Job: hold a split rubber cable gland in the wall of a robot's elbow housing, and squeeze its rim tight against dust. There are two such places in each robot, so 600 are needed a year.

From the gland's axis:
- The gland's rim lies in a seat 46 mm across and stands 0.5 mm out of it.
- Its neck, 40 mm across, comes out through the part.
- Round the seat is a flat milled face, at least 72 mm across, with six M4 threads, 8 mm deep, on a 58 mm circle.
- In one of the places every other thread takes an M4 pillar with a 10 mm stud, which stands on the part and carries a cable collar.
- Welding spatter; visible from outside.

A flat ring does all of this. The 41 mm hole passes the gland's neck with half a millimetre on each side and still covers the rim by 2.5 mm all round, enough to press its 0.5 mm back into the seat.

The outside is 72 mm, which leaves 4.7 mm beyond the screw holes and stays within the milled face. Six holes of 4.5 mm suit both places, so one part serves with screws alone or with pillars.

It is 4 mm aluminium 5052, laser cut, tumbled and anodised. At that thickness a 10 mm pillar stud still has 6 mm of thread in the housing, and the ring is stiff between screws 29 mm apart. Anodising protects it without paint under the pillars.

The model, in FreeCAD:

```python
"""Gland plate."""

import math

import FreeCAD as App
import Part
from FreeCAD import Vector

GLAND_PCD = 58
GLAND_SCREWS = 6
GLAND_T = 4
CLEAR = {3: 3.4, 4: 4.5, 5: 5.5, 6: 6.6, 8: 9.0, 10: 11.0, 12: 13.5, 16: 18.0}


def polar(r, angle, centre=(0, 0)):
    return centre[0] + r * math.cos(math.radians(angle)), centre[1] + r * math.sin(math.radians(angle))


def ring(pcd, count, start=0, centre=(0, 0)):
    return [polar(pcd / 2, start + k * 360 / count, centre) for k in range(count)]


def disc(d, t, centre=(0, 0)):
    return Part.makeCylinder(d / 2, t, Vector(*centre, 0))


plate = disc(72, GLAND_T).cut(disc(41, GLAND_T))
for p in ring(GLAND_PCD, GLAND_SCREWS):
    plate = plate.cut(disc(CLEAR[4], GLAND_T, p))

result = plate
Part.show(result)
```
